At the top and bottom of a cabinet door, a steel rod slides out to lock behind a painted steel lip. The rod needs an end piece that slides quietly, spares the paint and pulls in a door corner standing up to 4 mm proud.

Measure from the end piece's base, along the rod. The rod has an M6 thread and enters 12 mm. When locked, the lip's edge is 4.5 mm from the base, and the lip's face is 6.3 mm from the rod's axis. When unlocked, the rod has moved back 18.9 mm and the end piece must be clear of the lip's edge. The door's folded edge passes 9.8 mm from the axis on the same side. Loads are 50 N along the rod and 20 N across it. Indoor use without grease; 6,000 a year.

Dry sliding on paint points to acetal, which has low friction and is softer than the steel lip. It is moulded with 1 degree of draft, then drilled and tapped M6, 12 mm deep. The rod jams on the end of the thread, which keeps the tip from unscrewing.

The body is 12 mm across at its base, so it passes the lip with 0.4 to 0.5 mm of play and the door's edge with at least 3.8 mm. It is 20 mm long. Locked, it reaches 15.5 mm past the lip's edge; withdrawn by 18.9 mm, it clears the edge by 3.3.

The last 9 mm form a cone that loses 4.7 mm of radius. A corner standing 4 mm proud needs 3.5 of that, as the play of 0.5 gives the rest: the cone slips behind the lip and the slope, about 27 degrees, draws the door in. The straight part behind it then holds the door without pushing the rod back.

The part in CadQuery (millimetres):

```python
"""Rod tip."""

from math import cos, radians, sin, tan
import cadquery as cq

DRAFT = 1
TIP_D, TIP_H, TIP_SEAT, TIP_CONE = 12, 20, 12, 9  # the thread M6 and the cone


def tip_moulding():
    """Its cone meets the lip, and draws the door in or thrusts it off."""
    draft = radians(DRAFT)
    top_r = TIP_D / 2 - TIP_H * tan(draft)
    tip = (
        cq.Workplane("XZ")
        .polyline([
            (0, 0),
            (TIP_D / 2, 0),
            (top_r + TIP_CONE * sin(draft), TIP_H - TIP_CONE * cos(draft)),
            (top_r - TIP_CONE / 2, TIP_H),
            (0, TIP_H),
        ])
        .close()
        .revolve(360, (0, 0, 0), (0, 1, 0))
    )
    bore = cq.Workplane("XY").circle(4.8 / 2).extrude(TIP_SEAT + 3.5, taper=DRAFT)
    return tip.cut(bore)


tip = tip_moulding()
for d, depth in (5, TIP_SEAT + 2), (6, TIP_SEAT):
    tip = tip.cut(cq.Workplane("XY").circle(d / 2).extrude(depth))

result = tip
```
